- One of two mirrored side plates of a front suspension arm on a 195 kg vehicle.
- Datum: the inner pivot's axis, on the arm's middle plane.
- Pivots, all parallel and on M8 bolts: inner at 0, spring damper at 70, outer at 120 mm. Lower arms have no damper but use the same plate.
- The plate's inside face is 45 from the middle plane at the inner pivot, and 15 at the other two.
- Hardened sleeves with 20 mm flanges bear on the inside faces.
- A cross web will be welded between the two cheeks, and a cover plate across their lower edges.
- An upper arm carries up to 755 N of wheel load at the outer pivot. A kerb adds 500 N rearward at the hub, 212 from the datum.
- Swings ±12°; road spray.
- 400 a year.

The fork has to narrow from 90 to 30 mm between the inner pivot and the damper. One 3 mm S355 strip does it with a joggle of two 45° bends, between 20 and 50 mm from the inner pivot. That leaves flat metal under every 20 mm flange.

The strip is 27 mm wide with round ends, so the flanges bear fully. The weakest section is at the damper's 8.5 mm hole. Wheel load bends it with 755 N × 50 mm = 38 N m, shared by two cheeks of 353 mm³ each: 53 MPa. The kerb adds 500 N × 142 mm = 71 N m sideways. Over 33 mm between the cheeks that is 2.15 kN, and on 55 mm² it gives 39 MPa. The sum, 92 MPa, is far below the steel's 355.

Laser and press brake suit 400 a year, and a cheek turned over serves the other side. The faces under the sleeves, bolt heads and nuts stay bare, so no paint creeps under the bolts.

The part in OpenSCAD (millimetres):

```openscad
// Wishbone cheek. x runs outward from the inner pivot, z along the pivots.

$fn = 96;

STEEL = 3;
STEEL_BEND = 4;
CLEAR_8 = 8.5;
ARM_L = 120;
PIVOT_WIDE = 90;
PIVOT_NARROW = 30;
CHEEK_H = 28;
CHEEK_JOG_X = 20;
DAMPER_ARM = 70;

CHEEK_JOG = (PIVOT_WIDE - PIVOT_NARROW) / 2;
CHEEK_EDGE = (CHEEK_H - 1) / 2;
JOG_ANGLE = 45;

// Bend centres, with the bend radius taken at mid-thickness
BEND_MID = STEEL_BEND + STEEL / 2;
BEND_SETBACK = BEND_MID * tan(JOG_ANGLE / 2);
UPPER_Z = PIVOT_WIDE / 2 + STEEL / 2;
LOWER_Z = PIVOT_NARROW / 2 + STEEL / 2;
UPPER_BEND = [CHEEK_JOG_X - BEND_SETBACK, UPPER_Z - BEND_MID];
LOWER_BEND = [CHEEK_JOG_X + CHEEK_JOG + BEND_SETBACK, LOWER_Z + BEND_MID];

function arc(centre, r, from, to, steps = $fn / 8) =
    [for (i = [0:steps])
        let (a = from + (to - from) * i / steps)
        centre + r * [cos(a), sin(a)]];

// One face of the strip in XZ: side is 1 for the top, -1 for the underside
function strip_face(side) = concat(
    [[-CHEEK_H / 2, UPPER_Z + side * STEEL / 2]],
    arc(UPPER_BEND, BEND_MID + side * STEEL / 2, 90, 90 - JOG_ANGLE),
    arc(LOWER_BEND, BEND_MID - side * STEEL / 2, 270 - JOG_ANGLE, 270),
    [[ARM_L + CHEEK_H / 2, LOWER_Z + side * STEEL / 2]]
);

function reversed(points) = [for (i = [len(points) - 1:-1:0]) points[i]];

// A strip bent along a centre line in XZ, its width along Y.
module strip(width) {
    rotate([90, 0, 0])
        linear_extrude(width, center = true)
            polygon(concat(strip_face(1), reversed(strip_face(-1))));
}

module outline() {
    difference() {
        hull()
            for (x = [0, ARM_L])
                translate([x, 0]) circle(CHEEK_EDGE);
        for (x = [0, DAMPER_ARM, ARM_L])
            translate([x, 0]) circle(d = CLEAR_8);
    }
}

module cheek() {
    intersection() {
        strip(CHEEK_H + 10);
        linear_extrude(PIVOT_WIDE) outline();
    }
}

cheek();
```
